Design the piece that joins two folding blades to a drone's motor. Datum: the motor's axis and flat top, 32 mm across.

A pilot of 8 mm stands 4 mm up from that top. Two M4 threads lie 10 mm either side of the axis, square to the line of the blades.

The blades pivot 22 mm out. Their roots are 22 mm wide, 8 mm thick and rounded round the pivot, with straight sides beyond it. With its washers, each root needs a gap of 10.7 mm. A 4 mm plate above has the same holes and closes the gap. Each blade turns on a sleeve, 7.97 mm outside and 15.7 mm long, that enters the plate by 2.5 mm. An M4 × 25 button-head bolt through it comes from below, and its head must not touch the motor.

At 4,800 rpm each blade pulls 1.9 kN, half of it on this piece. Torque peaks at 3 N m. Blades should stop at about 100° of swing. 360 a year.

Half of each blade's pull, 950 N, enters through the sleeve, so the sleeve gets a close seat, 8 mm across and 2.5 mm deep. The bearing stress is 950 / (8 × 2.5) = 48 MPa, well within 6061-T6.

The base is 8 mm thick. Under each sleeve seat is a recess 3.5 mm deep that hides the bolt's head, with 2 mm of metal left between the two. The outline narrows from 32 mm at the middle to 14 mm at the ends, 66 mm apart, to save weight where the load has already entered.

A central boss rises 10.7 mm above the base. The upper plate is clamped on it, so the screws never squeeze the blades. The boss is 16 × 32 mm, and its corners meet the sides of the blade roots at 100° of swing.

An 8 mm bore centres the piece on the pilot. Two screws carry the torque at 150 N each. Pilot bore and sleeve seats are milled in one set-up, for balance.

The model, in build123d:

```python
"""Propeller hub."""

from build123d import *

CLEAR = {3: 3.4, 4: 4.5, 5: 5.5, 6: 6.6}
PILOT_D, HUB_SCREWS = 8, 20
HUB_L = 66
HUB_W = 32
HUB_END_W = 14
HUB_T = 8
HUB_BOSS_L = 16
SLEEVE_BORE = 4.2
SLEEVE_SEAT = (8, 2.5)
BOLT_SEAT = (8.5, 3.5)
WAVE_GAP = 0.7
BLADE_X = 22
ROOT_T = 8
WASHER_T = 1
BLADE_GAP = ROOT_T + 2 * WASHER_T + WAVE_GAP
HUB_BOSS_H = HUB_T + BLADE_GAP
UP = (Align.CENTER, Align.CENTER, Align.MIN)
CUT = Mode.SUBTRACT


def lozenge(thickness):
    """The outline that the propeller's hub and top plate share."""
    with BuildPart() as part:
        with BuildSketch() as plan:
            half = [(HUB_BOSS_L / 2, -HUB_W / 2), (HUB_L / 2, -HUB_END_W / 2), (HUB_L / 2, HUB_END_W / 2), (HUB_BOSS_L / 2, HUB_W / 2)]
            Polygon(*half, *[(-x, -y) for x, y in half], align=None)
            fillet([v for v in plan.vertices() if abs(v.X) > BLADE_X], 8)
        extrude(amount=thickness)
    return part.part


blank = lozenge(HUB_T)
with BuildPart() as part:
    add(blank)
    Box(HUB_BOSS_L, HUB_W, HUB_BOSS_H, align=UP)
    Hole(PILOT_D / 2)
    with Locations((0, 0, HUB_T)), GridLocations(2 * BLADE_X, 0, 2, 1):
        CounterBoreHole(SLEEVE_BORE / 2, SLEEVE_SEAT[0] / 2, SLEEVE_SEAT[1])
    with GridLocations(2 * BLADE_X, 0, 2, 1):
        Cylinder(BOLT_SEAT[0] / 2, BOLT_SEAT[1], align=UP, mode=CUT)
    with GridLocations(0, HUB_SCREWS, 1, 2):
        Hole(CLEAR[4] / 2)

result = part.part
```
